- The bending part of a robot's wrist; it houses the tool-turning motor.
- Datum: bend axis at mid-width. Tool toward −x, y across.
- Runs between machined fork faces at y ±42, bending ±115°. A plug in the forearm's end wall comes to 93 mm behind the axis.
- Driven at y −30 by a reducer output 54 mm across, eight M3 on 40, peak 43 N m. A 62 × 80 × 7 seal runs on the reducer's body.
- Opposite, a 60 mm hollow journal carries a 60 × 75 × 7 bearing behind a 60 × 80 × 7 seal, and brings in two cables.
- The tool drive slides in from the front: spigot 63 mm, 26 long, flange 79 mm at x −72, six M3 on 72.
- Its motor, 40 mm square with 7 mm plugs on top, reaches back to x +49.
- Carries 6 kg, 217 mm ahead. Hosed down. 300 a year.

A barrel across the bend axis, a round nose and a box for the motor's tail all meet in this piece. Sand-cast A356 blends them with 5 mm walls and keeps weight off the end of the arm.

The barrel is 81 mm wide, so it runs 1.5 mm clear of each fork face. The tail ends 58 mm behind the axis, and its corners swing at no more than 77 mm, 16 mm short of the plug in the forearm. Inside, it leaves 4 mm behind the motor and about 18 mm above the plugs. The cables turn on top of the motor, ahead of the plugs, and run back into them.

The drive bolts to a 5 mm web. With 3.5 kN in each M3 and a friction of 0.1, eight hold 8 × 3.5 × 0.1 × 20 = 56 N m against the 43 N m peak; a dowel only sets the angle. The web's inner face is spot-faced for the screw heads.

The seal and bearing seats and the nose bore are machined after casting, with 2 mm of stock.

CAD program (CadQuery, mm):

```python
"""Wrist body."""

import math
import cadquery as cq

DRAFT = 1
STOCK = 2
LEAD_IN = 0.5
RING_GRIP = 0.03
PIN_GRIP = 0.02
SMALL_DOWEL = (3, 10)
ZERO_MARK = (3, 2)  # two holes, one on each link, stand in line at an axis' zero and take the pins of the setting gauge
PITCH = {3: 0.5}
CLEAR = {3: 3.4}
J5_OUT = 30
J5_SEAL = (62, 80, 7)
J5_BEARING = (60, 75, 7)
J5_FAR_SEAL = (60, 80, 7)
WRIST_R, WRIST_HALF, WRIST_WALL, TAIL = 54, 40.5, 5, (58, 32.5, 50)
NOSE_R = 39.5
NOSE_BLEND = 4
NOSE_SEAT = 72
NOSE_PCD = 72
ADAPTER_PILOT = 63
J6_MOTOR_FACE = 46
J5_WEB = 5
J5_GEAR_OUT_D, J5_GEAR_OUT_PCD, J5_GEAR_OUT_SCREW = 54, 40, 3


def side(y, out=None):
    """A face across a pitch axis; it looks away from the middle of the arm unless out says otherwise."""
    return cq.Plane((0, y, 0), (1, 0, 0), (0, out or math.copysign(1, y), 0))


def end(x):
    """A face across a roll axis; its own x points down."""
    return cq.Plane((x, 0, 0), (0, 0, -1), (-1, 0, 0))


def turned(points, at=cq.Plane.XY()):
    """The body of revolution of (radius, height) corners about the plane's normal."""
    body = cq.Workplane("XZ").polyline(points).close().revolve(360, (0, 0, 0), (0, 1, 0))
    return cq.Workplane(obj=body.val().moved(cq.Location(at)))


def rod(at, d, low, high):
    return cq.Workplane(at).workplane(offset=low).circle(d / 2).extrude(high - low)


def bore(at, steps):
    """A stepped bore: (diameter, depth, is it a fit) from the mouth inward. Fits have a lead-in."""
    points, above = [(0, 2 * STOCK)], 0
    for d, depth, fit in steps:
        rise = 0 if above else 2 * STOCK
        if fit and rise:
            points.append((d / 2 + LEAD_IN, rise))
        if fit:
            points += [(d / 2 + LEAD_IN, -above), (d / 2, -above - LEAD_IN)]
        else:
            points.append((d / 2, rise - above))
        points.append((d / 2, -depth))
        above = depth
    return turned(points + [(0, -above)], at)


J5_DEEP = J5_FAR_SEAL[2] + J5_BEARING[2]
J5_HUB_SEAT = [(J5_SEAL[1], J5_SEAL[2], True), (J5_GEAR_OUT_D, WRIST_HALF - J5_OUT, True), (28, WRIST_HALF - J5_OUT + J5_WEB + STOCK, False)]
J5_BEARING_SEAT = [(J5_FAR_SEAL[1], J5_FAR_SEAL[2], True), (J5_BEARING[1] - RING_GRIP, J5_DEEP, True), (J5_BEARING[1] - 5, J5_DEEP + 3, False)]
J5_HEAD_SEAT = [(48, STOCK, False)]
ADAPTER_SEAT = [(ADAPTER_PILOT, NOSE_SEAT - J6_MOTOR_FACE + 2, True)]


def wrist_tail(wall):
    length, half, high = (v - wall for v in TAIL)
    return (
        cq.Workplane("XZ")
        .moveTo(length / 2, 0)
        .rect(length, 2 * high)
        .extrude(half, taper=DRAFT)
        .edges()
        .filter(lambda e: e.Center().x > 5 and abs(e.Center().y) > 1)
        .fillet(2.5)
        .mirror("XZ", union=True)
    )


def wrist_outside():
    middle, lean = side(0, out=1), WRIST_R * math.tan(math.radians(DRAFT))
    return (
        turned([(0, -WRIST_R), (WRIST_R + lean, -WRIST_R), (WRIST_R - lean, WRIST_R), (0, WRIST_R)], middle)
        .union(rod(end(0), 2 * NOSE_R, 0, NOSE_SEAT))
        .edges()
        .filter(lambda e: e.geomType() not in ("CIRCLE", "LINE"))
        .fillet(NOSE_BLEND)
        .intersect(cq.Workplane("XY").box(4 * NOSE_SEAT, WRIST_HALF, 4 * NOSE_SEAT, centered=(True, False, True)))
        .mirror("XZ", union=True)
        .union(wrist_tail(0))
    )


def wrist_core():
    boss = WRIST_HALF - J5_OUT + J5_WEB + STOCK
    return (
        rod(cq.Plane.XZ(), 2 * (WRIST_R - WRIST_WALL), J5_DEEP + 3 - WRIST_HALF, J5_OUT + 3)
        .union(wrist_tail(WRIST_WALL))
        .union(rod(end(0), ADAPTER_PILOT - 2 * STOCK - 1, 38, 50))
        .cut(turned([(0, 0), (44, 0), (44, -11), (32, -boss), (0, -boss)], side(-WRIST_HALF)))
        .cut(rod(side(WRIST_HALF), J5_BEARING[1] + 10, -J5_DEEP - 3, 0))
        .union(rod(end(0), ADAPTER_PILOT - 2 * STOCK, J6_MOTOR_FACE - 3, NOSE_SEAT + 2 * STOCK))
    )


wrist = (
    wrist_outside()
    .cut(wrist_core())
    .cut(bore(side(-WRIST_HALF), J5_HUB_SEAT))
    .cut(bore(side(WRIST_HALF), J5_BEARING_SEAT))
    .cut(bore(side(J5_WEB - J5_OUT + STOCK, out=1), J5_HEAD_SEAT))
    .cut(bore(end(-NOSE_SEAT), ADAPTER_SEAT))
)

# screw and dowel holes in the hub's web
hub = side(-J5_OUT)
wrist = wrist.cut(
    cq.Workplane(hub)
    .polarArray(J5_GEAR_OUT_PCD / 2, 22.5, 360, 8)
    .circle(CLEAR[J5_GEAR_OUT_SCREW] / 2)
    .extrude(-J5_WEB)
)
wrist = wrist.cut(
    cq.Workplane(hub)
    .moveTo(J5_GEAR_OUT_PCD / 2, 0)
    .circle((SMALL_DOWEL[0] - PIN_GRIP) / 2)
    .extrude(-J5_WEB)
)

# blind M3 taps in the nose, each ending in the drill's point
tap_d, tap_depth = 3, 8
tap_drill = tap_d - PITCH[tap_d]
drilled = tap_depth + 3 * PITCH[tap_d]
nose_tap = turned([
    (0, 0),
    (tap_d / 2, 0),
    (tap_d / 2, -tap_depth),
    (tap_drill / 2, -tap_depth),
    (tap_drill / 2, -drilled),
    (0, -drilled - 0.3 * tap_drill),
]).val()
wrist = wrist.cut(
    cq.Workplane(end(-NOSE_SEAT))
    .polarArray(NOSE_PCD / 2, 0, 360, 6)
    .eachpoint(lambda loc: nose_tap.moved(loc), useLocalCoordinates=True)
)

# zero mark
mark_d, mark_depth = ZERO_MARK[0], ZERO_MARK[1] + LEAD_IN
wrist = wrist.cut(turned(
    [(0, 0), (mark_d / 2, 0), (mark_d / 2, -mark_depth), (0, -mark_depth - 0.3 * mark_d)],
    cq.Plane((0, WRIST_HALF - 5, -WRIST_R), (1, 0, 0), (0, 0, -1)),
))

result = wrist
```
